The robot's next link bolts to this part, which is also the front half of a planet carrier. z is rearward from its front face.

- Link: 37 mm recess, 1.5 deep; six M4 on a 28 mm circle from 0°; three 3 mm dowels, placed as you like.
- Output bearing: bore 40, z 3–8, with a 0.2 shim, 43 across, in front. Inner ring fixed here.
- Housing mouth: 43.4 across, z 1.8–2.7; keep grease in.
- Sealed bearing for the sun's nose: outside 13, z 3.3–8.3.
- Planet pins: 4 x 14, radius 13.5, at 90/210/330°, z 4.7–18.7. Washers rest at z 8.5.
- Planet cage: seats at z 8.5, M3 screws at radius 17, at 30/150/270°, reaching z 4.

Peak 22 N m, so 543 N a pin; 1,300 N across and 550 N along the axis at the face. 1,500 a year.

Only 8.5 mm of depth must hold threads, pins and two bearings, so the alloy is 7075 rather than a softer one. It is turned, drilled, reamed and anodised with the seats masked. Both bearing seats come from one chucking, since the sun has to run true to the carrier.

The 37 mm pilot ends in a collar of 43 mm, which takes the link's shoulder in front and the shim behind. It leaves 0.2 mm in the housing's mouth, enough to hold grease without rubbing.

The shaft is 39.98 mm, a slip fit for bonding, so the warm flange does not stretch the bearing's ring. The nose bearing is pressed into 12.99 mm.

Pin seats of 3.98 mm grip the pins over 3.8 mm. The dowel holes run into them from the front on the same centres, which uses one drilling position for both and avoids the M4 holes. All M4 and M3 threads are blind, to keep grease in.

The part in build123d (millimetres):

```python
"""Output flange. The carrier's front half; each dowel hole opens into the seat of a planet pin."""

import math
from build123d import *

LEAD_IN = 0.3
THREAD = {2: (0.4, 1.6), 2.5: (0.45, 2.05), 3: (0.5, 2.5), 4: (0.7, 3.3)}
DRILL_POINT, REAM_STOCK, REAM_SHORT = 140, 0.2, 0.6
SEAT_PLAY = 0.02
SEAT_PRESS = 0.01
PIN_PRESS = 0.02
OUTPUT_BEARING = (40, 51, 5)
NOSE_BEARING = (4, 13, 5)
OUTPUT_SHAFT_D = OUTPUT_BEARING[0] - SEAT_PLAY
NOSE_SEAT_D = NOSE_BEARING[1] - SEAT_PRESS
NEEDLES = (4, 7, 7)
SHIM_T = 0.2
Z_BEARING = 3
Z_BEARING_END = Z_BEARING + OUTPUT_BEARING[2]
MODULE = 0.5
SUN_TEETH, PLANET_TEETH, PLANETS = 12, 42, 3
ORBIT = MODULE * (SUN_TEETH + PLANET_TEETH) / 2
PLANET_ANGLES = [90 + k * 360 / PLANETS for k in range(PLANETS)]
POST_ANGLES = [a + 180 / PLANETS for a in PLANET_ANGLES]
Z_GEARS = Z_BEARING_END + 0.5
FLANGE_D, COLLAR_D, Z_COLLAR, NOSE_HOLE_D = 37, 43, 1.5, 10.5    # the next link's pilot; its shoulder stands 0.3 proud of the housing
OUTPUT_PCD, OUTPUT_HOLES, OUTPUT_THREAD_L, DOWEL_D = 28, 6, 6, 3    # 6 x M4 and three 3 mm dowels for the next link
PIN_D = NEEDLES[0]
Z_PIN = 4.7
PIN_SEAT_D = PIN_D - PIN_PRESS                 # a stock undersize reamer
Z_NOSE_BEARING = Z_GEARS - NOSE_BEARING[2] - 0.2
CAGE_SCREW_R = 17
CAGE_THREAD_L = 5.3


def polar(r, angle):
    return r * math.cos(math.radians(angle)), r * math.sin(math.radians(angle))


def ring_of(r, angles, z=0):
    return [(*polar(r, a), z) for a in angles]


def chamfered(corners):
    """The points of an outline whose corners are (r, z) or (r, z, chamfer)."""
    points = []
    for k, (r, z, *c) in enumerate(corners):
        for other in (corners[k - 1], corners[(k + 1) % len(corners)]) if c else ():
            share = c[0] / math.hypot(other[0] - r, other[1] - z)
            points.append((r + (other[0] - r) * share, z + (other[1] - z) * share))
        if not c:
            points.append((r, z))
    return points


def half_section(corners):
    with BuildSketch(Plane.XZ) as section:
        with BuildLine():
            Polyline(*chamfered(corners), close=True)
        make_face()
    return section.sketch


def point_length(d):
    return d / 2 / math.tan(math.radians(DRILL_POINT / 2))


def blind_hole(d, depth, drill, further, flat=False):
    """A tapped or reamed hole under z = 0, with the drilled end below it."""
    end, point = depth + further, 0 if flat else point_length(drill)
    with BuildPart() as hole:
        revolve(half_section([(0, 0), (d / 2, 0), (d / 2, -depth), (drill / 2, -depth), (drill / 2, -end), (0, -end - point)]), Axis.Z)
    return hole.part


def tap_run(size):
    return round(1.6 * THREAD[size][0], 1) + 0.1


def tapped_hole(size, depth, flat=False):
    return blind_hole(size, depth, THREAD[size][1], tap_run(size), flat)


FLANGE_SECTION = [
    (NOSE_HOLE_D / 2, 0, LEAD_IN), (FLANGE_D / 2, 0, LEAD_IN), (FLANGE_D / 2, Z_COLLAR), (COLLAR_D / 2, Z_COLLAR, LEAD_IN), (COLLAR_D / 2, Z_BEARING - SHIM_T),
    (OUTPUT_SHAFT_D / 2, Z_BEARING - SHIM_T), (OUTPUT_SHAFT_D / 2, Z_GEARS, LEAD_IN), (NOSE_SEAT_D / 2, Z_GEARS, LEAD_IN),
    (NOSE_SEAT_D / 2, Z_NOSE_BEARING), (NOSE_HOLE_D / 2, Z_NOSE_BEARING)]
OUTPUT_ANGLES = [k * 360 / OUTPUT_HOLES for k in range(OUTPUT_HOLES)]

with BuildPart() as flange:
    revolve(half_section(FLANGE_SECTION), Axis.Z)
    with Locations(*ring_of(OUTPUT_PCD / 2, OUTPUT_ANGLES)):
        add(tapped_hole(4, OUTPUT_THREAD_L), rotation=(180, 0, 0), mode=Mode.SUBTRACT)
    with Locations(*ring_of(ORBIT, PLANET_ANGLES, Z_GEARS)):
        add(blind_hole(PIN_SEAT_D, Z_GEARS - Z_PIN, PIN_D - REAM_STOCK, REAM_SHORT), mode=Mode.SUBTRACT)
        Hole(DOWEL_D / 2)
    with Locations(*ring_of(CAGE_SCREW_R, POST_ANGLES, Z_GEARS)):
        add(tapped_hole(3, CAGE_THREAD_L), mode=Mode.SUBTRACT)

result = flange.part
```
